Inside a robot wrist, a small shaft takes drive from a mitre gear to the input plug of a strain wave gear. Design that shaft. The datum is the point where its axis crosses the other gear's axis; distances run forward from there.

The mitre gear has an 8 mm bore, its back at 22.5 mm, and one M4 set screw at 18.5 mm. Two ball bearings, 8 × 16 × 5, occupy 22.5 to 27.5 mm and 52 to 57 mm. The plug has a 6 mm bore from 58 to 68 mm, and two M3 set screws at 60 mm, a quarter turn apart. The mating gear's shaft also ends 10 mm from the crossing.

Peak torque is 0.4 N m in both directions, at up to 4,000 rpm, in grease. The plug goes on first, and the shaft then enters the bearings from the front. 400 a year.

Assembly from the front sets the shape: everything behind the front bearing must pass through an 8 mm ring. So the shaft is a plain Ø8 from 10 to 57 mm, then a 10.4 mm collar 1 mm wide, then Ø6 to 68 mm for the plug. The collar stops against the front bearing. The gear is fitted last and closes the stack against the rear one.

Set screws slip on a round shaft when torque reverses, so each end has a flat 0.5 mm deep, from 15.5 to 21.5 mm and from 58.3 to 63.5 mm. The plug's second screw bears on the round.

Torsion is slight. Taking the flatted end as a 5.5 mm circle, 0.4 N m gives 12 MPa. C45 is ample, turned on a centre and ground for the bearing and gear fits.

The part in build123d (millimetres):

```python
"""Mitre shaft."""

from build123d import *

EDGE = 0.4  # chamfer on turned edges
BACKWARD = Rot(0, 90, 0)
FLAT = 0.5  # depth of the flats under set screws
SMALL_BEARING = (8, 16, 5)  # 688
MITRE_BACK = 22.5
TWIST_SPLINE = 68


def spun(points, edge=EDGE):
    """The solid of revolution of (radius, z) points, with its square outside corners chamfered."""
    points = [p for p, q in zip(points, points[1:] + points[:1]) if p != q]
    turn = sum(a[0] * b[1] - a[1] * b[0] for a, b in zip(points, points[1:] + points[:1]))
    outline = []
    for a, b, c in zip(points[-1:] + points, points, points[1:] + points[:1]):
        u, v = Vector(*a) - Vector(*b), Vector(*c) - Vector(*b)
        if edge and b[0] > 0 and v.cross(u).Z * turn > 0 and abs(u.get_angle(v) - 90) < 10:
            size = min(edge, u.length * 0.4, v.length * 0.4)
            outline += [Vector(*b) + w.normalized() * size for w in (u, v)]
        else:
            outline.append(Vector(*b))
    with BuildPart() as part:
        with BuildSketch(Plane.XZ):
            Polygon(*[(p.X, p.Y) for p in outline], align=None)
        revolve(axis=Axis.Z)
    return part.part


def stepped(outside, inside=(), edge=EDGE):
    """A turned piece from its steps (diameter, z from, z to), outside and inside, each in rising order."""
    low, high = outside[0][1], outside[-1][2]
    points = [(d / 2, z) for d, *ends in outside for z in ends]
    bore = [(d / 2, z) for d, *ends in inside for z in ends]
    if not bore:
        bore = [(0, low), (0, high)]
    if bore[0][1] > low:
        bore = [(0, low), (0, bore[0][1])] + bore
    if bore[-1][1] < high:
        bore = bore + [(0, bore[-1][1]), (0, high)]
    return spun(points + bore[::-1], edge)


def face_off(place, length, width, height=10):
    """Takes the stock off a face."""
    add(place * Solid.make_box(length, width, height, Plane(origin=(-length / 2, -width / 2, 0))), mode=Mode.SUBTRACT)


MITRE_BEARINGS = (MITRE_BACK, TWIST_SPLINE - 16)


def flat_on(d, low, high):
    """The flat for a set screw: place, length, width."""
    return Pos(d / 2 - FLAT, 0, (low + high) / 2) * BACKWARD, high - low, d


MITRE_FLAT = flat_on(8, MITRE_BACK - 7, MITRE_BACK - 1)
TWIST_FLAT = flat_on(6, MITRE_BEARINGS[1] + 6.3, MITRE_BEARINGS[1] + 11.5)

collar = MITRE_BEARINGS[1] + SMALL_BEARING[2]
with BuildPart() as shaft:
    add(stepped([(8, 10, collar), (10.4, collar, collar + 1), (6, collar + 1, TWIST_SPLINE)], edge=0.3))
    face_off(*MITRE_FLAT)
    face_off(*TWIST_FLAT)

result = shaft.part
```
